The last piece of a kitchen robot arm carries its tool and a small circuit board. Depths run from the mouth that meets the last joint, and angles anticlockwise as seen from there.

- Joint: 88 mm across. Its spigot, 78.9 mm and then 77.1 mm at the nose, enters 12 mm and seals there with an O-ring. Eight radial M3 threads lie 5 mm deep, from 22.5°, under a flush strip of 8.3 × 0.61 mm; a 3 mm pin at 0° stands 1.2 mm proud. Screw heads reach 17 mm deep within a 40 mm circle.
- Tool side, at most 50 mm deep: ISO 9409-1-50-4-M6, with a 63 mm face, 31.5 mm recess, four M6 on a 50 mm circle and a 6 mm pin at 0°.
- Board: 66 mm across and 1.6 mm thick, three M3 screws on a 58 mm circle from 0°, parts up to 7.5 mm high.
- An M12 × 1 socket at 70° and an M8 × 1 button at −25°, both sealed.

Load: 6 kg, and 62 N m of twist. IP65, 500 a year.

Joint seat and tool face must share an axis, so I turn the piece from 6061 bar. It is 42.5 mm long and anodised, as tools get changed on it.

The board lies on a ledge 27 mm deep. That leaves 8.4 mm between its top and the joint's screw heads, enough for the tallest parts. Under it a well 40 mm across makes room for solder joints, and 4.3 mm of solid floor remains above the tool's recess. Nothing breaks through to the tool side.

The M6 threads are 8 mm deep and end in solid metal outside the well. Socket and button screw into the side wall 20 mm deep, each on a spot-faced flat 1 mm below the surface, which gives its seal a true face.

Eight M3 screws hold the twist: 62 N m / (8 × 39.5 mm) = 196 N each. Their countersunk heads lie under the strip's groove, and a keyway takes the pin.

The model, in FreeCAD:

```python
"""Tool flange."""

import math
import FreeCAD as App
import Part
from FreeCAD import Vector

KEY_PIN = 3
PLAY = 0.04
KEYWAY_DEPTH = 2
KEYWAY_ROUND = 1.2
SHOULDER = 4  # radial step from the socket's bore in to the room behind it
BAND_T = 0.61
BAND_LAND = 0.75
RIM_BREAK = 0.3
SINK = 0.3  # seam screw heads, under the groove's floor
PITCH = {3: 0.5, 4: 0.7, 5: 0.8, 6: 1, 8: 1.25}
TAP_DRILL = {3: 2.5, 4: 3.3, 5: 4.2, 6: 5, 8: 6.8}
CLEAR = {3: 3.4, 4: 4.5, 5: 5.5, 6: 6.6, 8: 9}
CONE = 2.24  # ISO 10642 head, in diameters
NOSE, NOSE_L, NOSE_CONE = 0.9, 5, 1.5  # a seam steps in beyond its screws, so that the O-ring passes clear of their holes
POST_SCREW = 3


class SMALL:  # J4 to J6
    d = 88
    socket, socket_wall, band_w, seam_screw, seam_screws = 12, 4.5, 8.5, 3, 8
    r = d / 2
    spigot_r = r - socket_wall
    nose_r = spigot_r - NOSE
    seam_z = BAND_LAND + band_w / 2


TOOL_L, TOOL_EDGE = 42.5, 3
FACE_D, FACE_H, FACE_R, FACE_SCREW, FACE_THREAD = 63, 6.5, 25, 6, 8
RECESS_D = 31.5
RECESS_H = 6.2
TOOL_PIN = 6
TOOL_LEDGE, TOOL_WELL_D, TOOL_WELL, TOOL_THREAD = 27, 40, 32, 5.5
TOOL_SCREW_R = 29
SOCKET_PORT, BUTTON_PORT = dict(angle=70, d=12, spot=17), dict(angle=-25, d=8, spot=12)
PORT_SINK = 1
PORT_Z = 20
PORT_WALL = SMALL.socket_wall + SHOULDER - PORT_SINK


def broken(profile):
    """The corners (r, z) of a profile; a third number chamfers that corner."""
    corners = []
    for before, here, after in zip(profile[-1:] + profile[:-1], profile, profile[1:] + profile[:1]):
        if len(here) == 2:
            corners.append(here)
            continue
        for other in (before, after):
            step = here[2] / math.dist(here[:2], other[:2])
            corners.append((here[0] + (other[0] - here[0]) * step, here[1] + (other[1] - here[1]) * step))
    return corners


def section(profile):
    """The half section of a round piece, to be revolved about z."""
    points = [Vector(r, 0, z) for r, z in broken(profile)]
    return Part.Face(Part.makePolygon(points + points[:1]))


def radial(angle):
    return Vector(math.cos(math.radians(angle)), math.sin(math.radians(angle)), 0)


def circle_of(count, r, z, facing=1, start=None):
    """Places on a bolt circle: the point, and the direction out of the hole, the way a screw's head does."""
    start = 180 / count if start is None else start
    return [(radial(start + 360 * n / count) * r + Vector(0, 0, z), Vector(0, 0, facing)) for n in range(count)]


def round_about(count, r, z):
    outs = [radial((n + 0.5) * 360 / count) for n in range(count)]
    return [(out * r + Vector(0, 0, z), out) for out in outs]


def drill(part, places, d, depth):
    return part.cut([Part.makeCylinder(d / 2, depth + 0.05, point - out * depth, out) for point, out in places])


def drill_depth(size, thread):
    return thread + 3 * PITCH[size]


def tap(part, places, size, thread):
    """Blind tapped holes."""
    part = drill(part, places, TAP_DRILL[size], drill_depth(size, thread))
    return drill(part, places, size, thread)


def socket_bore(j):
    """The pilot bore, then a cone that leads the O-ring into the sealing bore."""
    cone = NOSE_L - j.socket
    return [(j.spigot_r + 0.5, 0), (j.spigot_r, -0.5), (j.spigot_r, cone), (j.nose_r, cone - NOSE_CONE), (j.nose_r, -j.socket)]


def keyway(j):
    """A socket's keyway, from the mouth in."""
    length, width = j.seam_z + KEY_PIN / 2 + 0.3, KEY_PIN + PLAY
    key = Part.makeBox(2 * KEYWAY_DEPTH, width, length + 0.05, Vector(j.spigot_r - KEYWAY_DEPTH, -width / 2, -length))
    return key.makeFillet(KEYWAY_ROUND, [e for e in key.Edges if e.BoundBox.ZLength > length / 2])


def cut_socket(part, j):
    """A seam's keyway, and the countersunk holes under the band."""
    part = part.cut(keyway(j))
    mouths = round_about(j.seam_screws, j.r - BAND_T + 0.05, -j.seam_z)
    part = drill(part, mouths, CLEAR[j.seam_screw], j.socket_wall + 1)
    mouth_r = CONE * j.seam_screw / 2 + SINK + 0.05
    return part.cut([Part.makeCone(1, mouth_r, mouth_r - 1, point - out * (mouth_r - 1), out) for point, out in mouths])


def tool_port(port, sink):
    """A place on the port's axis, sunk below the flange's outside."""
    out = radial(port["angle"])
    return out * (SMALL.r - sink) + Vector(0, 0, -PORT_Z), out


def tool_flange_profile():
    j, face, room = SMALL, -TOOL_L, SMALL.spigot_r - SHOULDER
    groove = [(j.r, -BAND_LAND - j.band_w), (j.r - BAND_T, -BAND_LAND - j.band_w), (j.r - BAND_T, -BAND_LAND), (j.r, -BAND_LAND)]
    return [(0, face + RECESS_H), (RECESS_D / 2, face + RECESS_H), (RECESS_D / 2, face, 1), (FACE_D / 2, face, 1), (FACE_D / 2, face + FACE_H),
            (j.r, face + FACE_H, TOOL_EDGE), *groove, (j.r, 0, RIM_BREAK), *socket_bore(j), (room, -j.socket), (room, -TOOL_LEDGE),
            (TOOL_WELL_D / 2, -TOOL_LEDGE), (TOOL_WELL_D / 2, -TOOL_WELL), (0, -TOOL_WELL)]


flange = section(tool_flange_profile()).revolve(Vector(0, 0, 0), Vector(0, 0, 1), 360)
flange = cut_socket(flange, SMALL)
flange = tap(flange, circle_of(4, FACE_R, -TOOL_L, -1), FACE_SCREW, FACE_THREAD)
flange = drill(flange, [(Vector(FACE_R, 0, -TOOL_L), Vector(0, 0, -1))], TOOL_PIN, RECESS_H)
flange = tap(flange, circle_of(3, TOOL_SCREW_R, -TOOL_LEDGE, 1, 0), POST_SCREW, TOOL_THREAD)
for port in (SOCKET_PORT, BUTTON_PORT):
    # the flat that the socket or the button seals on
    flange = drill(flange, [tool_port(port, 0)], port["spot"], PORT_SINK)
    flange = drill(flange, [tool_port(port, PORT_SINK)], port["d"], PORT_WALL + 1)

result = flange
Part.show(result)
```
